- Holds a 2.5 litre dust bag and a filter ahead of a suction fan; 9 kPa below ambient inside.
- Datum: middle of the open rear edge, on a steel floor.
- Suction tube, 40 mm, comes up through the floor 74 mm ahead and is glued into the box.
- Fan: flat inlet 206 mm ahead, axis 59 mm up, 36 mm eye, four 3.5 mm tapping screws on a 124 mm circle at 45 degrees. Its 3 mm seal is squeezed to 2.
- Filter: 120 × 80 × 25 mm, pushed in from the rear, with air space ahead of it.
- Lid: two M4 hand screws, 68 mm either side and 122 mm up; two tabs at its foot hook into the floor. It must stop 2 mm behind the rear edge, on a foam seal.
- Floor threads: M4, 30 and 189 mm ahead, 88 mm either side.
- Room: a steel bridge from 60 to 160 mm ahead, its legs 84 mm either side and its top 119 mm up; elsewhere a channel 106 mm wide, 122 mm up. Through the channel's floor the handle's tail swings down to 119 mm up, 41 mm ahead.
- 400 a year.

The box must be airtight and hold a filter squarely, so it is one ABS moulding, open at the rear. Suction loads its roof with about 9,000 Pa × 0.20 × 0.15 m = 270 N. I take 4 mm walls, which I estimate to bow by less than 2 mm; that needs a test.

It is 204 × 160 × 118 mm outside, which fits inside the bridge and under the channel, and clears the handle's tail by 1.6 mm. A long slide forms the inside, so the walls taper by 0.7 degrees toward the front. The underside is cored so that the floor keeps an even thickness.

At the front a frame grips the first 10 mm of the filter, and a shoulder holds it 8 mm off the wall for the air to reach the eye. Four bosses take the fan's screws.

The feet lie outside the walls, ahead of and behind the legs. Two ears on top take threaded inserts, set 2 mm proud as stops for the lid.

The model, in CadQuery:

```python
"""Dust box. X is forward, y left, z up, from the ground under the middle of the drive axle; the brief's datum is at (-244, 0, 462)."""

import math
import cadquery as cq

CLEAR = {3: 3.4, 4: 4.5, 5: 5.5, 6: 6.6, 8: 9}  # clearance holes, ISO 273 medium
FAR = 700  # reaches through the whole machine
SKIN = 3  # the steel floor's underside lies this far above UPPER_Z
UPPER_Z = 453
GLUE = 0.1
PLATE_T = 6
FLOOR_Z = UPPER_Z + SKIN
FLOOR_TOP = FLOOR_Z + PLATE_T
DUCT_X = -170
DUCT_D = 40
BOX_X = (-244, -40)
BOX_W = 160
BOX_H = 118
BOX_WALL = 4
BOX_DRAFT = 0.7
FILTER_W = 120
FILTER_H = 80
FAN_EYE = 36
FAN_PCD = 124
FAN_Z = FLOOR_TOP + BOX_H / 2


def tan(degrees):
    return math.tan(math.radians(degrees))


def polar(r, degrees):
    return r * math.cos(math.radians(degrees)), r * math.sin(math.radians(degrees))


def ring_of(r, count, start=0):
    return [polar(r, start + 360 * k / count) for k in range(count)]


def grid(xs, ys):
    return [(x, y) for x in xs for y in ys]


def both(value, middle=0):
    return middle - value, middle + value


def at_x(x, z=0):
    """Sketches here read (y, z) and grow toward +x."""
    return cq.Workplane("YZ", origin=(x, 0, z))


def at_z(z):
    return cq.Workplane("XY", origin=(0, 0, z))


def slab(workplane, length, width, height, at=((0, 0),), r=2, draft=0):
    """Rounded rectangles about the given middles, extruded from the plane."""
    sketch = cq.Sketch().push(at).rect(length, width).reset().vertices().fillet(r)
    return workplane.placeSketch(sketch).extrude(height, taper=draft)


def holes(workplane, d, depth, at=((0, 0),)):
    return workplane.pushPoints(at).circle(d / 2).extrude(depth)


BOX_SCREWS = grid((BOX_X[0] + 30, BOX_X[1] - 15), both(BOX_W / 2 + 8))
BOX_LID_SCREWS = grid(both(BOX_W / 2 - 12), (FLOOR_TOP + BOX_H + 4,))
FAN_SCREWS = ring_of(FAN_PCD / 2, 4, 45)
FILTER_X, BOX_FOOT = BOX_X[1] - BOX_WALL - 8, 3


def box_body(inset):
    """It narrows toward the front for the long core, and upward for the mould; the underside is flat."""
    rear, front = BOX_X[0], BOX_X[1] - inset
    sections = []
    for x in (rear, front):
        lean = (x - rear) * tan(BOX_DRAFT) + inset
        half, floor, top = BOX_W / 2 - lean, FLOOR_TOP + lean * bool(inset), FLOOR_TOP + BOX_H - lean
        shoulder = half - (top - floor) * tan(BOX_DRAFT)
        section = cq.Sketch().polygon(
            [(-half, floor), (half, floor), (shoulder, top), (-shoulder, top), (-half, floor)]
        )
        corners = section.vertices() if inset else section.vertices(">Y")
        sections.append(corners.fillet(6 - inset).moved(cq.Location(cq.Vector(0, 0, x - rear))))
    return at_x(rear).placeSketch(*sections).loft(ruled=True)


def box_relief():
    """Cores out the underside between the walls, so that the floor stays even as it rises."""
    rear, front, half = BOX_X[0], BOX_X[1] - BOX_WALL, BOX_W / 2 - BOX_WALL - 3
    return (
        cq.Workplane("XZ")
        .polyline([(rear, FLOOR_TOP), (front, FLOOR_TOP), (front, FLOOR_TOP + (front - rear) * tan(BOX_DRAFT))])
        .close()
        .extrude(half, both=True)
    )


def make_dust_box():
    rear, front = BOX_X
    wall = cq.Plane(origin=(front - BOX_WALL, 0, FAN_Z), xDir=(0, -1, 0), normal=(-1, 0, 0))
    seat = front - BOX_WALL - FILTER_X

    feet = slab(at_z(FLOOR_TOP), 16, 22, BOX_FOOT, [(x, y - math.copysign(3, y)) for x, y in BOX_SCREWS])
    # ears for the lid's inserts
    ears = slab(
        at_z(FLOOR_TOP + BOX_H - 2), 16, 8.6, 10.3, [(rear + 1, y) for y, _ in BOX_LID_SCREWS], draft=BOX_DRAFT
    )
    behind = cq.Workplane(origin=(rear - FAR / 2, 0, FLOOR_TOP)).box(FAR, 2 * FAR, 2 * FAR)
    box = box_body(0).union(feet).union(ears).cut(behind)
    box = box.cut(box_body(BOX_WALL)).cut(box_relief())

    for grow, height in ((-0.3, seat + 10), (-10, seat)):  # frame and shoulder of the filter
        length, width, flare = FILTER_W + grow, FILTER_H + grow, 2 * height * tan(BOX_DRAFT)
        outer = slab(cq.Workplane(wall), length + 4, width + 4, height, draft=BOX_DRAFT)
        inner = (
            cq.Workplane(wall)
            .rect(length, width)
            .workplane(offset=height)
            .rect(length + flare, width + flare)
            .loft(ruled=True)
        )
        box = box.union(outer.cut(inner))

    boss = cq.Solid.makeCone(6.6 / 2, 6.2 / 2, seat - 0.5)
    box = box.union(cq.Workplane(wall).pushPoints(FAN_SCREWS).eachpoint(lambda loc: boss.moved(loc), True))

    return (
        box.cut(holes(at_x(front - 8.5, FAN_Z), 2.8, 8.5, FAN_SCREWS))
        .cut(holes(at_x(FILTER_X, FAN_Z), FAN_EYE, 20))
        # the inserts stand proud by the gap of the seal, and the lid stops on them
        .cut(holes(at_x(rear), 5, 7.5, BOX_LID_SCREWS))
        .cut(holes(at_z(FLOOR_TOP), CLEAR[4], BOX_FOOT, BOX_SCREWS))
        .cut(holes(at_z(FLOOR_TOP), DUCT_D + 2 * GLUE, 6, [(DUCT_X, 0)]))
    )


result = make_dust_box()
```
